Covers a spinning motor in a hip drive and carries its circuit board. Heights are from the housing's seam, angles from the cable side, both about the motor axis.
- Housing rim: 78.8 mm bore, standing 1.6 mm up, with 7.2 mm gaps at the M2 threads and at the outer cover's bosses, and open across the leads' channel. M2 threads at radius 42.5, ±33 degrees.
- Rotor: 74 mm across up to 2.5 mm high, narrowing to 69 mm at 5.0. Its 12 mm hub carries a magnet and ends at 8.2.
- Board: 70 mm across, 1.6 mm thick, underside at 10.0, centred over the magnet. Thread-forming screws, 2.2 x 6 mm, at radius 22, at 65, 180 and -65 degrees.
- Outer cover's bosses: 5 mm, radius 40.2, at 105, 180 and 255 degrees.
- Motor leads, 2.2 mm thick, leave along a 29 mm wide channel whose floor is 15 mm below the seam, then rise outside the rotor. They must never touch it.
- Encoder head: 7 x 8 mm, 2.4 mm high, on the channel's floor at radius 38.4, 14 degrees to one side.
- Warm, with some grease. 600 a year.

This one piece has to locate in the rim, clear the rotor, set the board's height and keep the leads away. So many features in one thin shell call for moulding, even at 600 a year. PBT with 30 percent glass stays stiff when warm and takes up little moisture, which keeps the board in place over the magnet.

The dish is 78.5 mm across, 0.15 mm a side smaller than the rim, with 1.3 mm walls. Moulding holds about 0.2 mm either way on this size, so at 78.7 mm some lids would come out up to 0.1 mm too large for the rim. At 78.5 mm the largest still enters with 0.1 mm to spare, and the board sits at most 0.25 mm off centre, which a magnetic encoder bears. Its roof is 6.9 mm above the seam, which leaves 0.6 mm over the rotor, and its bevelled edge follows the rotor's slope. A 15 mm hole lets the hub through. Three posts rise to 10 mm and take thread-forming screws for the board. Their holes go through the roof: a 6 mm screw ends level with its underside, 0.6 mm over the rotor. Tapping screws may be 0.8 mm over length, so some would touch it. The screws must be changed to 5 mm, which stay at least 0.8 mm off the rotor and still hold in 3.4 mm of post; a longer one must never be used.

On the cable side a guard 27 mm wide hangs down into the channel. It stops 3.2 mm above the floor, so the 2.2 mm leads pass beneath and climb behind it. It clears the encoder head by 0.8 mm. Two ears take the M2 screws, and three notches clear the cover's bosses. The notches are deeper than the wall and open it for about 3.2 mm each; the bosses stand in these openings, 0.7 mm from the rotor. Dish, guard and posts have draft.

CAD program (OpenSCAD, mm):

```openscad
// Motor lid. Z runs up the motor's axis from 16 mm below the housing's seam; X points to the cable side.
// Shuts the rotor in, down to the guard that the leads pass under, and centres the driver board over the magnet

$fn = 192;
eps = 0.01;

CLEARANCE_M2 = 2.4;  // ISO 273 medium

function polar(radius, angles) = [for (a = angles) radius * [cos(a), sin(a)]];

SEAM_Z = 16;
COVER_SCREW_R = 40.2;
COVER_SCREWS = polar(COVER_SCREW_R, [105, 180, 255]);
DRIVER_Z = 26;
DRIVER_HOLES = polar(22, [65, 180, -65]);
LID_R = 39.25;  // the rim's is 39.4, and moulding may add 0.1
LID_WALL = 1.3;
LID_Z = 22.9;
LID_BEVEL = 4;
LID_HOLE = 15;
LID_POST = 5;
LID_SCREWS = polar(42.5, [33, -33]);
LID_EAR = [5.4, 1.5];
GUARD_W = 27;
GUARD_Z = 4.2;

lean = tan(0.6);

// A round body on the z axis; with draft it widens upward.
module rod(diameter, low, high, draft = 0) {
    translate([0, 0, low])
        cylinder(h = high - low, r1 = diameter / 2, r2 = diameter / 2 + (high - low) * tan(draft));
}

// A rod to cut with: it runs past both ends at the same draft.
module bore(diameter, low, high, draft = 0) {
    rod(diameter - 2 * eps * tan(draft), low - eps, high + eps, draft);
}

module dish(inset = 0, below = 0) {
    radius = LID_R - inset;
    top = LID_Z - inset;
    bevel = LID_BEVEL - 0.6 * inset;
    rotate_extrude()
        polygon([
            [0, SEAM_Z - below],
            [radius + lean * below, SEAM_Z - below],
            [radius - lean * (top - bevel - SEAM_Z), top - bevel],
            [radius - bevel, top],
            [0, top]
        ]);
}

module guard() {
    taper = lean * (SEAM_Z - GUARD_Z);
    root = LID_WALL / 2;  // a ridge that ties the guard into the wall
    intersection() {
        rotate_extrude()
            polygon([
                [LID_R - LID_WALL, SEAM_Z],
                [LID_R - LID_WALL + taper, GUARD_Z],
                [LID_R - taper, GUARD_Z],
                [LID_R, SEAM_Z],
                [LID_R - LID_WALL / 2, SEAM_Z + root]
            ]);
        rotate([90, 0, 90])
            linear_extrude(50)
                polygon([
                    [GUARD_W / 2 - 1, GUARD_Z],
                    [GUARD_W / 2, SEAM_Z],
                    [GUARD_W / 2, SEAM_Z + 1],
                    [-GUARD_W / 2, SEAM_Z + 1],
                    [-GUARD_W / 2, SEAM_Z],
                    [-GUARD_W / 2 + 1, GUARD_Z]
                ]);
    }
}

module ear(at) {
    translate([0, 0, SEAM_Z])
        linear_extrude(LID_EAR[1])
            hull()
                for (k = [0.9, 1])
                    translate(k * at) circle(d = LID_EAR[0]);
}

module motor_lid() {
    difference() {
        union() {
            dish();
            for (at = LID_SCREWS) ear(at);
            for (at = DRIVER_HOLES)
                translate(at) rod(LID_POST, LID_Z - 1, DRIVER_Z, -0.6);
        }
        dish(LID_WALL, eps);

        // notches
        for (at = COVER_SCREWS)
            translate(at) bore(5.6, SEAM_Z, LID_Z, 0.6);

        // holes
        for (at = DRIVER_HOLES)
            translate(at) bore(1.75, SEAM_Z, DRIVER_Z, 0.5);
        for (at = LID_SCREWS)
            translate(at) bore(CLEARANCE_M2, SEAM_Z, LID_Z);
        bore(LID_HOLE, SEAM_Z, DRIVER_Z, 0.6);
    }
    guard();
}

motor_lid();
```
